Work table of a benchtop glue robot. It carries a fixture under the glue head, then comes forward, where an operator reloads it by hand. x runs along the travel, y across, both from the middle, in mm.
- Existing fixtures bolt flat on to M4 threads on a 40 mm grid.
- Every point of an area 130 along x and 180 along y is glued.
- Fixture and parts: up to 5 kg, accelerated at 3 m/s².
- It stands on two upright risers, 120 long and 10 thick, at y ±65.5, with M5 threads in their tops at x ±30.
- Sag under the work: well below the ±0.1 mm to which beads repeat.
- Its own mass counts against the motor: 1 kg at most.
- Hot glue drips on it and is cleaned off daily.
- Two a machine, 600 a year.

Fixtures need a flat face and threads that last, at under 1 kg. A plate of 6061-T6, 150 × 200 × 10 mm, weighs 0.8 kg; steel of that size would weigh 2.4 kg. It is milled and anodised.

The plate reaches 10 mm beyond the glued area on every side. Twenty M4 threads, four rows of five, lie on the 40 mm grid and use the full 10 mm of thickness.

Four M5 screws hold it to the risers. Their heads sink into recesses 6 mm deep and end 1 mm below the surface, so a fixture lies flat over them.

Between the risers, 50 N in the middle bends the plate by 50 × 131³ / (48 × 69,000 × 12,500) = 0.003 mm, far below the bead tolerance.

The upright corners are cut off by 3 mm, as hands pass them at each loading.

The part in OpenSCAD (millimetres):

```openscad
// Table.

$fn = 96;

eps = 0.01;

clear_d = 5.5;        // M5
counterbore_d = 9.5;
counterbore_depth = 6;
riser_y = 65.5;
table_size = [150, 200];
table_t = 10;
table_chamfer = 3;
table_screws = 60;
table_grid = 40;
grid_count = [4, 5];
grid_hole_d = 4;

module plate() {
    translate([0, 0, -table_t])
        linear_extrude(table_t)
            hull() {
                square(table_size - [2 * table_chamfer, 0], center = true);
                square(table_size - [0, 2 * table_chamfer], center = true);
            }
}

module through_hole(d) {
    translate([0, 0, -table_t - eps])
        cylinder(d = d, h = table_t + 2 * eps);
}

module counterbore() {
    through_hole(clear_d);
    translate([0, 0, -counterbore_depth])
        cylinder(d = counterbore_d, h = counterbore_depth + eps);
}

difference() {
    plate();

    for (x = [-1, 1] * table_screws / 2, y = [-1, 1] * riser_y)
        translate([x, y, 0])
            counterbore();

    // M4, for fixtures
    for (i = [0 : grid_count.x - 1], j = [0 : grid_count.y - 1])
        translate([
            (i - (grid_count.x - 1) / 2) * table_grid,
            (j - (grid_count.y - 1) / 2) * table_grid,
            0
        ])
            through_hole(grid_hole_d);
}
```
